One piece must press five copper bars into their support, from the front, without shorting them. Heights are from the wall, positions from the support's middle.

Phase bars, 30 mm wide, have their fronts at 64 mm and centres at 51, -9 and -69 mm. The neutral, 20 mm wide at 107 mm, and the earth bar, 12 mm wide at -110 mm, have their fronts at 44 mm. The support's top is at 63.7 mm and must not take any clamping force.

Three 4.8 x 32 mm screws with 10 mm washers stand at -91, 12.5 and 91 mm, and keep 325 N each. Their threads start at 52.7 mm, under sockets 8.6 mm wide and 11 mm deep. At 690 V, the surface path from bar to screw must be 12 mm or more. Warm bars, 960 °C glow wire. Yearly need: 12,000.

The screws lie between the bars, so the piece is a beam: a back across the three phases, with a leg at each end down to the neutral and earth bars. Glass-filled, flame-retardant PBT insulates and creeps little when warm; injection moulding gives both levels in one shot.

It bears on each bar only through a pad 8 mm wide and 0.3 mm high, and flexes between pads, which evens out small height errors. The three screws share 975 N over five bars, 195 N on average. The underside stays 0.6 mm above the support.

Round each screw a sleeve, 8 mm across and 11 mm long, enters the support's socket. The path from bar to screw becomes about 14 mm; straight across it would be under 5 mm. The sleeve's 1.3 mm wall carries no load.

The 14.2 mm wide body is cored from behind to 2.2 mm walls, with a web over each phase.

The part in CadQuery (millimetres):

```python
"""Clamp strip."""

import math

import cadquery as cq

DRAFT = 0.5
SHUT_OFF = 3  # on edges that a mould's parting climbs
CELL_R = 1
MODULE = 320
HALF = MODULE / 2
WEB = 2
RIB_W = 1.5
BAR_T = 10
PHASE_PITCH, PHASE_MID, NEUTRAL_AT, EARTH_AT = 60, -9, 107, -110
PHASES_AT = [PHASE_MID + k * PHASE_PITCH for k in (1, 0, -1)]
PHASE_SEAT = 54
LOW_SEAT = 34
SHOULDER_R = 1
STRIP_WALL = 2.2
CELL_ROOF = 2.5
STRIP_W, STRIP_R = 14.2, 0.5
PAD_W, PAD_H = 8, 0.3  # the strip bears on the middle of each bar, and flexes between them
STRIP_UNDER, STRIP_FEET = PHASE_SEAT + BAR_T + PAD_H, LOW_SEAT + BAR_T + PAD_H
STRIP_TOP, STRIP_ENDS, STRIP_LEG_AT, STRIP_CHAMFER = 80, (-116.5, 118), 98, 7
CLAMPS_AT, CLAMP_SEAT = (-91, 12.5, 91), 67.5
CLAMPS = [(0, y) for y in CLAMPS_AT]
SLEEVE_D = 8
SLEEVE_L = 11
PROBE_D = 3
PANEL, PANEL_AT, PANEL_DEEP = (7, 23), -35, 0.3
SCREW_HOLE, WELL_D = 5.4, 10.5


def level(z):
    return cq.Workplane("XY", origin=(0, 0, z))


def strip_blank():
    """The solid outside of the clamp strip, before its legs are shaped."""
    return (
        level(STRIP_FEET - PAD_H)
        .center(0, sum(STRIP_ENDS) / 2)
        .rect(STRIP_W, STRIP_ENDS[1] - STRIP_ENDS[0])
        .extrude(STRIP_TOP - STRIP_FEET + PAD_H, taper=DRAFT)
        .edges(">Z and |X")
        .chamfer(STRIP_CHAMFER)
        .edges("not <Z")
        .fillet(STRIP_R)
    )


def strip_span():
    """All below the strip, drawn well past its sides: the back spans the phases, the legs reach the low bars, and a pad stands over each."""
    top_half = STRIP_LEG_AT - (STRIP_UNDER - STRIP_FEET) * math.tan(math.radians(SHUT_OFF))
    span = (
        cq.Workplane("YZ")
        .polyline([
            (-STRIP_LEG_AT, STRIP_FEET),
            (STRIP_LEG_AT, STRIP_FEET),
            (top_half, STRIP_UNDER),
            (-top_half, STRIP_UNDER),
        ])
        .close()
        .extrude(HALF, both=True)
        .edges(">Z and |X")
        .fillet(SHOULDER_R)
    )
    below = cq.Workplane("YZ").rect(MODULE, STRIP_FEET, centered=(True, False)).extrude(HALF, both=True)
    span = span.union(below)
    for y, z in [(y, STRIP_UNDER) for y in PHASES_AT] + [(NEUTRAL_AT, STRIP_FEET), (EARTH_AT, STRIP_FEET)]:
        pad = (
            cq.Workplane("YZ")
            .polyline([
                (y - PAD_W / 2, z),
                (y + PAD_W / 2, z),
                (y + PAD_W / 2 - PAD_H, z - PAD_H),
                (y - PAD_W / 2 + PAD_H, z - PAD_H),
            ])
            .close()
            .extrude(HALF, both=True)
        )
        span = span.cut(pad)
    return span


feet, half_boss = STRIP_FEET - PAD_H, WELL_D / 2 + WEB
strip = strip_blank().cut(strip_span())

# Cells between the screw bosses, with a cross web over each phase
starts = (
    [STRIP_ENDS[0] + STRIP_WALL, STRIP_LEG_AT + RIB_W]
    + [y + half_boss for y in CLAMPS_AT[:-1]]
    + [y + RIB_W / 2 for y in PHASES_AT]
)
ends = (
    [-STRIP_LEG_AT - RIB_W, STRIP_ENDS[1] - STRIP_WALL]
    + [y - half_boss for y in CLAMPS_AT[1:]]
    + [y - RIB_W / 2 for y in PHASES_AT]
)
outlines = level(feet)
for start, end in zip(sorted(starts), sorted(ends)):
    outlines = outlines.moveTo(0, (start + end) / 2).rect(STRIP_W - 2 * STRIP_WALL, end - start)
cells = (
    outlines.extrude(STRIP_TOP - CELL_ROOF - feet, taper=DRAFT)
    .edges(">Z")
    .edges("<Y or >Y")
    .chamfer(STRIP_CHAMFER - WEB)
    .edges("not <Z")
    .fillet(CELL_R)
)
strip = strip.cut(cells)

# Sleeves reach into the support and shield the screws from the bars
sleeves = level(STRIP_UNDER).pushPoints(CLAMPS).circle(SLEEVE_D / 2).extrude(-SLEEVE_L, taper=DRAFT)
strip = strip.union(sleeves)

# Counterbores for the screws, small holes over the phases, and the type panel
wells = level(STRIP_TOP).pushPoints(CLAMPS).circle(WELL_D / 2).extrude(CLAMP_SEAT - STRIP_TOP, taper=DRAFT)
holes = (
    level(CLAMP_SEAT)
    .pushPoints(CLAMPS)
    .circle(SCREW_HOLE / 2)
    .extrude(STRIP_UNDER - SLEEVE_L - CLAMP_SEAT, taper=DRAFT)
)
probes = (
    level(STRIP_TOP)
    .pushPoints([(0, k * PHASE_PITCH) for k in (-1, 0, 1)])
    .circle(PROBE_D / 2)
    .extrude(-STRIP_TOP)
)
panel = level(STRIP_TOP).center(0, PANEL_AT).box(*PANEL, 2 * PANEL_DEEP)

result = strip.cut(wells).cut(holes).cut(probes).cut(panel)
```
